This lever turns a palletizer's forearm: a reducer drives it, and it pulls a push rod. All sizes start from the reducer's axis and end face. The output is 160 mm across, with twelve M12 screws on a 124 mm circle and an 8 mm dowel between two of them. The push rod's 38 mm pin stands 320 mm out; its eye is 48 mm wide and centred in the end face's plane. A counterweight seats 52 mm inward of that plane, with four M12 at 450 and 505 mm out, 20 mm below and 22 mm above the centre line. Two 8 mm dowels locate it, one 392 mm out and 24 mm below the line, the other 517.65 mm out and 0.42 mm above; two M5 hold its foot at 410 and 428 mm out, 53 and 52 mm above. The pin's head takes six M4 on a 60 mm circle. For zeroing, a 6 mm pin goes through the lever 142 mm from the axis, 16° below the line. The drive gives 800 N m, 2,000 at peak, when the rod may pull with 23 kN within 16° of the lever's line. Used grease must leave the reducer through this part. 300 are made a year.

The push rod runs beside the lever, not in its plane, and that governs the section. The web is 24 mm thick, and its middle lies 40 mm from the rod's. At peak, 22 kN along the lever bends the narrowest part, about 80 mm wide, with some 115 MPa. Pull and bending in the plane bring this to about 185. That is above the yield of cast aluminium and too near the strength of grey iron, so I use ductile iron, sand-cast. Its weight also helps the counterweight.

The hub is 184 mm across and 58 mm deep, dished on the open side to save metal. Its register is 6 mm deep, and the M12 threads behind it run 21 mm. A room behind the output leads used grease to a plug in the hub's rim. The pin's boss is 26 mm thick. The inner face is flat, so pin head and counterweight seat on one machined plane.

The part in CadQuery (millimetres):

```python
"""Crank. X runs from the reducer's axis toward the push rod's pin, and Z inward; the reducer's end face lies at z = -78, and the flat inner face at z = -26."""

import math
import cadquery as cq

CRANK = 320


def polar(radius, angle, origin=(0, 0)):
    return (origin[0] + radius * math.cos(math.radians(angle)), origin[1] + radius * math.sin(math.radians(angle)))


DRAFT = 1.5
LEAD = 0.5
PLAY = 0.1  # on a milled bore that takes a bought reducer
PITCH = {4: 0.7, 5: 0.8, 12: 1.75}
CLEAR = {12: 13.5}
SINK = {12: 20}
DOWEL_D, DOWEL_LENGTH, DOWEL_LEAD, DOWEL_PROUD = 8, 20, 1.6, 8  # ISO 8734
REAM_STOCK = 0.3
EYE = "eye"  # in an outline: it wraps a circle here; other entries are corners with their radius
SEAL_D, HEAD_PCD, HEAD_SCREWS = 38, 60, 6
GRIP = 26
DRIVE_Z = 84  # the hub's face toward the reducer lies at minus this level
CRANK_Z = -26
PUSH_FACE_Z = CRANK_Z - GRIP
RV_OUT = 160
RV_NOSE = 6
RV_OUT_PCD = 124
RV_OUT_SCREWS = 12
OUTLET_RIM, OUTLET_ANGLE, OUTLET_Z = 91.5, 195, -70
GREASE_ROOM = 84
ZERO_PIN = 6
CRANK_ZERO = (142, -16)
CRANK_OUTLINE = [(0, 0, 90, EYE), (200, -66, 300), (365, -42, 100), (530, -42, 15), (530, 44, 15), (404, 66, 10), (150, 4, 90)]
CRANK_HUB_D, CRANK_T = 184, 24
WEIGHT_SCREWS = [(x, y) for x in (450, 505) for y in (-20, 22)]
FOOT_SCREWS = [(410, 53), (428, 52)]
WEIGHT_DOWEL, WEIGHT_DOWEL_SPAN, WEIGHT_DOWEL_ANGLE = (392, -24), 128, 11
WEIGHT_SLOT = polar(WEIGHT_DOWEL_SPAN, WEIGHT_DOWEL_ANGLE, WEIGHT_DOWEL)
WEIGHT_DOWELS = [WEIGHT_DOWEL, WEIGHT_SLOT]


def outline(nodes, z, inset=0):
    """A wire of tangent lines and arcs at level z, counter-clockwise through rounded corners and round eyes."""
    wraps = [node[2] if EYE in node else 0 for node in nodes]
    headings = []
    for a, b, ra, rb in zip(nodes, [*nodes[1:], nodes[0]], wraps, [*wraps[1:], wraps[0]]):
        headings.append(math.degrees(math.atan2(b[1] - a[1], b[0] - a[0]) + math.asin((ra - rb) / math.dist(a[:2], b[:2]))))
    arcs = []
    for node, wrap, before, after in zip(nodes, wraps, [headings[-1], *headings], headings):
        run = node[2] * abs(math.tan(math.radians(after - before) / 2))
        ends = (polar(wrap, before - 90, node), polar(wrap, after - 90, node)) if wrap else (polar(-run, before, node), polar(run, after, node))
        arcs.append((polar(inset, before + 90, ends[0]), polar(inset, after + 90, ends[1])))
    path = cq.Workplane("XY", origin=(0, 0, z)).moveTo(*arcs[-1][1])
    for start, end in arcs:
        path = path.lineTo(*start).tangentArcPoint(end, relative=False)
    return path.close().val()


def turned(profile):
    """A half section of (radius, z) points, revolved about Z."""
    return cq.Workplane("XZ").polyline(profile).close().revolve(360, (0, 0, 0), (0, 1, 0))


def boss(d, z0):
    """A round cast boss below the inner face, d across at that face."""
    foot = d / 2 - (CRANK_Z - z0) * math.tan(math.radians(DRAFT))
    return turned([(0, z0), (foot, z0), (d / 2, CRANK_Z), (0, CRANK_Z)])


def on(z, side=1):
    """A place on a face at level z that looks up (1) or down (-1)."""
    return cq.Location((0, 0, z), (1, 0, 0), 0 if side > 0 else 180)


def circle(pcd, count, origin=(0, 0)):
    return [polar(pcd / 2, 360 * k / count, origin) for k in range(count)]


def bore(d, depth, through=False):
    """A bore under a face, with its lead-in."""
    r = d / 2
    end = [(r, LEAD - depth), (r + LEAD, -depth)] if through else [(r, -depth)]
    return turned([(0, 0), (r + LEAD, 0), (r, -LEAD), *end, (0, -depth)])


def tapped(m, depth, pitch=None, drilled=None, point=140):
    """A thread under a face; its tap drill goes three pitches deeper unless told otherwise."""
    pitch = pitch or PITCH[m]
    core, drilled = round(m - pitch, 1) / 2, drilled or depth + 3 * pitch
    return turned([(0, 0), (m / 2, 0), (m / 2, -depth), (core, -depth), (core, -drilled), (0, -drilled - core * math.tan(math.radians(90 - point / 2)))])


def plain_hole(d, depth):
    return turned([(0, 0), (d / 2, 0), (d / 2, -depth), (0, -depth)])


def sunk_hole(m, sink, depth):
    r = SINK[m] / 2
    return turned([(0, 0), (r, 0), (r, -sink), (CLEAR[m] / 2, -sink), (CLEAR[m] / 2, -depth), (0, -depth)])


def reamed_hole(d, depth):
    r, core, drilled = d / 2, (d - REAM_STOCK) / 2, depth + 1.5
    return turned([(0, 0), (r + LEAD, 0), (r, -LEAD), (r, -depth), (core, -depth), (core, -drilled), (0, -drilled - core * math.tan(math.radians(20)))])


def dowel_hole(holds=False):
    """In the piece that holds the dowel, where it bottoms, or in the one that goes over it."""
    return reamed_hole(DOWEL_D, 1 + (DOWEL_LENGTH - DOWEL_PROUD - DOWEL_LEAD if holds else DOWEL_PROUD))


def placed(tool, face, points=((0, 0),)):
    """The tool's shape at each point of a face."""
    return cq.Workplane(obj=cq.Compound.makeCompound([tool.val().moved(face * cq.Location((x, y, 0))) for x, y in points]))


RV_OUT_HOLES = circle(RV_OUT_PCD, RV_OUT_SCREWS)
RV_DOWEL_AT = polar(RV_OUT_PCD / 2, 180 / RV_OUT_SCREWS)
INNER_FACE = on(CRANK_Z)
OUTER_FACE = on(CRANK_Z - CRANK_T, -1)
HUB_FACE = on(-DRIVE_Z, -1)
SEAT = on(RV_NOSE - DRIVE_Z, -1)
OUTLET_FACE = (
    cq.Location((0, 0, 0), (0, 0, 1), OUTLET_ANGLE)
    * cq.Location((OUTLET_RIM, 0, OUTLET_Z))
    * cq.Location((0, 0, 0), (0, 1, 0), 90)
)


def crank_dish():
    """The hollow of the crank's hub"""
    dish = turned([(0, 0), (76, 0), (70, -14), (48, -18), (36, -29), (0, -29)])
    return dish.edges("%CIRCLE").edges("not >Z").fillet(6).translate((0, 0, CRANK_Z))


def at_hub_foot(edge):
    """Whether an edge lies where the arm's outer face and its rounding meet the hub."""
    at, level = edge.Center(), CRANK_Z - CRANK_T
    return level - 0.1 < at.z < level + 5 and math.hypot(at.x, at.y) < CRANK_HUB_D / 2 + 3


def crank_casting():
    inset = CRANK_T * math.tan(math.radians(DRAFT))
    sections = [outline(CRANK_OUTLINE, CRANK_Z - CRANK_T, inset), outline(CRANK_OUTLINE, CRANK_Z)]
    arm = cq.Workplane(obj=cq.Solid.makeLoft(sections, True)).faces("<Z").edges().fillet(5)
    casting = arm.union(boss(CRANK_HUB_D, -DRIVE_Z)).edges().filter(at_hub_foot).fillet(5)
    casting = (
        casting.union(boss(66, PUSH_FACE_Z).translate((CRANK, 0, 0)))
        .edges(cq.selectors.NearestToPointSelector((CRANK, 0, CRANK_Z - CRANK_T)))
        .fillet(1.5)
    )
    return casting.cut(crank_dish())


crank = crank_casting()
rims = [edge for side in (">Z", "<Z") for edge in crank.faces(side).val().outerWire().Edges()]
crank = crank.newObject(rims).chamfer(LEAD)

# The reducer's seat
crank = (
    crank.cut(placed(bore(RV_OUT + PLAY, RV_NOSE), HUB_FACE))
    .cut(placed(tapped(12, 21), SEAT, RV_OUT_HOLES))
    .cut(placed(dowel_hole(), SEAT, [RV_DOWEL_AT]))
)

# The room behind a shoulder reducer's output, and the way from it between two screws to the plug
crank = (
    crank.cut(placed(plain_hole(GREASE_ROOM, abs(RV_NOSE - DRIVE_Z - OUTLET_Z) + 6), SEAT))
    .cut(placed(tapped(10, 11, pitch=1, drilled=OUTLET_RIM - GREASE_ROOM / 2 + 2), OUTLET_FACE))
)

crank = crank.cut(placed(plain_hole(ZERO_PIN, CRANK_T), INNER_FACE, [polar(*CRANK_ZERO)]))

# A pin's bore, and the threads for its head
crank = (
    crank.cut(placed(bore(SEAL_D, GRIP, through=True), INNER_FACE, [(CRANK, 0)]))
    .cut(placed(tapped(4, 15), INNER_FACE, circle(HEAD_PCD, HEAD_SCREWS, (CRANK, 0))))
)

# The weight's dowels and screws, and the foot's threads
crank = (
    crank.cut(placed(dowel_hole(holds=True), INNER_FACE, WEIGHT_DOWELS))
    .cut(placed(tapped(5, 14), INNER_FACE, FOOT_SCREWS))
    .cut(placed(sunk_hole(12, 13, CRANK_T), OUTER_FACE, [(x, -y) for x, y in WEIGHT_SCREWS]))
)

result = crank
```
